At the front end of a permanent-magnet rotor, a part is needed that holds the sheet stack together, keeps the magnets from creeping forward and gives the balancer somewhere to add weight.

Take the front face of the core as datum.

- The shaft seat is 49 js6 and runs 10 mm forward from the datum.
- The core's rim is 99 mm across, with ribs up to 101 mm.
- The magnets cover diameters 99.2 to 107.2 mm and end 0.25 mm behind the datum. A bandage, 108 mm across, is wound over them afterwards and must stay accessible.
- The rotor weighs about 14 kg and turns at 2,000 rpm. Correction must be possible in small angular steps.
- No fastener may come loose inside the motor.

Make 3,000 a year.

The ring is a plain disc of C45, 102 mm across and 8 mm thick, turned and drilled. It is pressed on with 0.04 mm of interference, so nothing can work loose. A chamfer of 0.8 mm at both ends of the bore leads it onto the seat.

The diameter follows from the magnets. At 102 mm, with its outer edges chamfered by 0.5 mm, the ring has a flat face 101 mm across. That just covers the core's ribs and overlaps the magnets by 0.9 mm all round, which stops them. The ring also stays 3 mm below the top of the bandage, clear of the winding tape.

Twelve holes of 8 mm on an 84 mm circle take the weights, one every 30°. A full steel plug weighs 3.2 g and corrects 3.2 x 42 = 134 g mm. A 14 kg rotor of grade G2.5 may keep about 167 g mm at this speed, so shorter plugs give steps that are fine enough.

The part in build123d (millimetres):

```python
"""Front balancing ring.

z points forward from the ring's front face; the core's front face, the brief's datum, is at z = -8.
"""

from build123d import *

SEAM = 0.5  # chamfer on the ring's outer edges
LEAD_IN = 0.8
BALANCE_D, BALANCE_T, BALANCE_HOLES, BALANCE_HOLE_D, BALANCE_CIRCLE = 102, 8, 12, 8, 84
FRONT_RING_SEAT_D = 49
BALANCE_PRESS = 0.04


def half_section(outline):
    """The face to revolve about z, from (diameter, z) or (diameter, z, fillet radius)."""
    with BuildSketch(Plane.XZ) as section:
        with BuildLine():
            Polyline([(d / 2, z) for d, z, *_ in outline], close=True)
        make_face()
        for d, z, *radius in outline:
            if radius:
                fillet(section.vertices().sort_by_distance((d / 2, z, 0))[0], radius[0])
    return section.sketch


BALANCE_OUTLINE = [(BALANCE_D - 2 * SEAM, 0), (BALANCE_D, -SEAM), (BALANCE_D, -BALANCE_T + SEAM), (BALANCE_D - 2 * SEAM, -BALANCE_T)]


def balance_inside(seat_d):
    bore = seat_d - BALANCE_PRESS
    return [(bore + 2 * LEAD_IN, 0), (bore, -LEAD_IN), (bore, LEAD_IN - BALANCE_T), (bore + 2 * LEAD_IN, -BALANCE_T)]


seat_d = FRONT_RING_SEAT_D

# clamps the rotor sheets and stops the magnets; its holes take the balancing weights
with BuildPart() as disc:
    revolve(half_section(BALANCE_OUTLINE + balance_inside(seat_d)[::-1]), Axis.Z)
    with PolarLocations(BALANCE_CIRCLE / 2, BALANCE_HOLES):
        Hole(BALANCE_HOLE_D / 2)

result = disc.part
```
